Inside a quadcopter's belly, one part must hold the main circuit board above the battery and keep the battery in place. The pack, 34 × 90 × 17 mm and 110 g, is centred on the craft's middle, rests on belly ribs and slides in from the rear; it may be 1.5 mm oversize and must come out with a light pull. From its upper face, the board's underside is 8 mm up, with 2 mm screws at 24 mm to each side and 26.5 mm fore and aft. Four belly posts for 2 mm screws end 16 mm down, 22 mm to each side, at 36 mm forward and 14 mm aft; the belly leaves 26 mm each side there. Foam pads of 16 × 6 × 4 mm, squeezed to 3 mm, go above and ahead of the pack. Two 2.4 mm battery leads need strain relief near the board's rear left corner. The board needs air; 100,000 a year.

A tray upside down over the pack does both jobs. Its 1.4 mm floor lies 3 mm above the pack, the foam's squeezed height, and a front stop stands 3 mm ahead of it for the third pad. Side walls leave the pack 0.8 mm of play each side and run down to four ears on the belly's posts.

At the rear, two 8 mm wide fingers reach under the floor's level to the pack's end. Their catches are 0.8 mm high with 45° ramps, so the foam holds the pack against them, yet it pulls out at about 4 N by estimate, or about 11 N if it is 1.5 mm too thick and the fingers must bend 2.3 mm in place of 0.8 mm. An overbent finger is saved by the pack meeting the floor. Beside the fingers, the floor and the arms under the rear board posts stay at least 16.5 mm from the middle, which leaves a 1 mm gap. Arms whose rounded inner ends reach in to 14.6 mm would fuse with the fingers' outer 0.9 mm, up to 5.7 mm from their roots, which can raise the 4 N to nearly 10 N.

Four short posts carry the board, and three 20 × 16 mm windows let air to it. A small upright at the rear left takes a cable tie round the leads. Its shelf, 3.2 mm wide, and the arm that carries it are thickened downward to 3 mm outside the side wall. A 20 N tug down on the leads, 6.6 mm out from the shelf's root, then bends the shelf to about 28 MPa, and ABS yields near 40 MPa; at the floor's 1.4 mm it would come to about 126 MPa. ABS gives the fingers enough spring, and the cavity reaches ears and fingers from above, so the mould needs no slides.

The part in CadQuery (millimetres):

```python
"""Board platform. +z is down in flight, the nose points to -y and left is -x; the pack's middle is at x = y = 0, its upper face at z = 70."""

import math
import cadquery as cq

WALL = 1.4
DRAFT = 0.6
PILOT = 0.8  # pilot hole over tapping screw
POST_D = 4.4
BATTERY, BATTERY_Z, BAY_PLAY = (34, 90, 17), 70, 0.8  # 2S 2000 mAh pack
BAY_PAD = (16, 6, 4)
BAY_GIVE = 3
BAY_Z, BAY_FRONT, BAY_REAR = BATTERY_Z - BAY_GIVE, -BATTERY[1] / 2 - BAY_GIVE, 30  # the platform's floor, its stop and the end of its walls
FINGER_X, FINGER_ROOT, FINGER_CATCH = (7.5, 15.5), 23, 0.8  # the pack meets the floor before a finger is overstrained
PLATFORM_EARS, PLATFORM_EAR_Z, PLATFORM_REAR = [(x, y) for x in (-22, 22) for y in (-36, 14)], 86, 48.2
CLEAT_AT = (-23.8, 36.3, 63.5)
CLEAT_WIDTH = 5
CLEAT_SHELF = 3  # thickness of the cleat's shelf and its arm, which take the pull of the leads
BOARD_Z = 62
BOARD_HOLES = [(x, y) for x in (-24, 24) for y in (-26.5, 26.5)]


def lean(height, draft=DRAFT):
    return abs(height) * math.tan(math.radians(draft))


def peg(x, y, d, z0, z1):
    """A post of diameter d at z0 that thins toward z1."""
    base = cq.Plane(origin=(x, y, z0), xDir=(0.6, 0.8, 0), normal=(0, 0, math.copysign(1, z1 - z0)))
    cone = cq.Solid.makeCone(d / 2, d / 2 - lean(z1 - z0), abs(z1 - z0))
    return cq.Workplane(obj=cone.moved(cq.Location(base)))


def pilot(x, y, screw, mouth, floor):
    """The cored hole for a tapping screw."""
    return peg(x, y, screw * PILOT + 0.05, mouth, floor)


def block(xs, ys, z0, z1, draft=DRAFT):
    """A rib or box that spans xs and ys at z0 and thins toward z1."""
    (x0, x1), (y0, y1), e = sorted(xs), sorted(ys), lean(z1 - z0, draft)
    base = cq.Workplane("XY", origin=((x0 + x1) / 2, (y0 + y1) / 2, z0)).rect(x1 - x0, y1 - y0)
    if not draft:
        return base.extrude(z1 - z0)
    return base.workplane(offset=z1 - z0).rect(x1 - x0 - 2 * e, y1 - y0 - 2 * e).loft(ruled=True)


def under_ear(x, y, start):
    """The space that lies above one of the platform's ears in flight, up to the floor, from |x| = start outward."""
    return block((math.copysign(start, x), x + math.copysign(6, x)), (y - 3.2, y + 3.2), BAY_Z - WALL, PLATFORM_EAR_Z - 0.2)


half, floor, end = BATTERY[0] / 2 + BAY_PLAY, BAY_Z - WALL, BATTERY[1] / 2

platform = block((-half - WALL - 0.2, half + WALL + 0.2), (BAY_FRONT - WALL, BAY_REAR), floor, BAY_Z, 0)
platform = platform.cut(block((-FINGER_X[1] - 1, FINGER_X[1] + 1), (FINGER_ROOT, BAY_REAR), floor, BAY_Z, 0))
platform = platform.union(block((-10, 10), (BAY_FRONT - WALL, BAY_FRONT), BAY_Z, BATTERY_Z + BAY_PAD[1] + 1))  # the battery's stop
side = block((half, half + WALL + 0.2), (5 - end, BAY_REAR), BAY_Z, PLATFORM_EAR_Z)
platform = platform.union(side).union(side.mirror("YZ"))

for x, y in PLATFORM_EARS:
    ear = block((math.copysign(half + 0.6, x), x + math.copysign(2.8, x)), (y - 3, y + 3), PLATFORM_EAR_Z - WALL, PLATFORM_EAR_Z, 0)
    rib = under_ear(x, y, half + 0.6).intersect(
        block((math.copysign(half, x), math.copysign(half + 2, x)), (y - 5, y + 5), PLATFORM_EAR_Z, floor)
    )
    platform = platform.union(ear).union(rib)

# sprung fingers over the pack's end; their 45 degree ramps let go at about 4 N
catch = [(PLATFORM_REAR, BATTERY_Z - 0.4), (end + FINGER_CATCH + 0.3, BATTERY_Z + FINGER_CATCH), (end + FINGER_CATCH, BATTERY_Z + FINGER_CATCH), (end, BATTERY_Z)]
finger = (
    cq.Workplane("YZ")
    .workplane(offset=FINGER_X[0])
    .polyline([(FINGER_ROOT, floor), (end - 2, BATTERY_Z - WALL), (PLATFORM_REAR, BATTERY_Z - WALL), *catch, (end - 2, BATTERY_Z), (FINGER_ROOT, BAY_Z)])
    .close()
    .extrude(FINGER_X[1] - FINGER_X[0])
)
platform = platform.union(finger).union(finger.mirror("YZ"))

for x, y in BOARD_HOLES:  # the arms' round inner ends stay within the floor's side strips, clear of the fingers
    inner = math.copysign(half + 2.2, x)
    arm = cq.Workplane("XY", origin=((inner + x) / 2, y, floor)).slot2D(abs(x - inner) + 6.4, 6.4).extrude(WALL)
    platform = (
        platform.union(arm)
        .union(peg(x, y, POST_D + 0.2, floor, BOARD_Z))
        .union(peg(x, y, POST_D + 0.2, BAY_Z, BATTERY_Z))
    )

x, y, z = CLEAT_AT
arm_y = BOARD_HOLES[1][1]
platform = (
    platform
    # the thick arm ends in the side wall, clear of the pack
    .union(block((x - 3.2, -half - 0.8), (arm_y - 3.2, arm_y + 3.2), floor, floor + CLEAT_SHELF, 0))
    .union(block((x - 3.2, x), (arm_y, y + CLEAT_WIDTH / 2 + 1), floor, floor + CLEAT_SHELF, 0))
    .union(block((x - WALL, x), (y - CLEAT_WIDTH / 2, y + CLEAT_WIDTH / 2), floor, z - 3))
)

platform = platform.cut(
    cq.Workplane("XY", origin=(0, 0, PLATFORM_EAR_Z - 2)).pushPoints(PLATFORM_EARS).circle(2.3 / 2).extrude(3)
)
for x, y in BOARD_HOLES:
    platform = platform.cut(pilot(x, y, 2, BOARD_Z, BATTERY_Z - WALL))

# cooling windows
windows = (
    cq.Workplane("XY", origin=(0, 0, floor))
    .pushPoints([(0, -30), (0, -10), (0, 10)])
    .rect(20, 16)
    .extrude(WALL)
    .edges("|Z")
    .fillet(4)
)
result = platform.cut(windows)
```
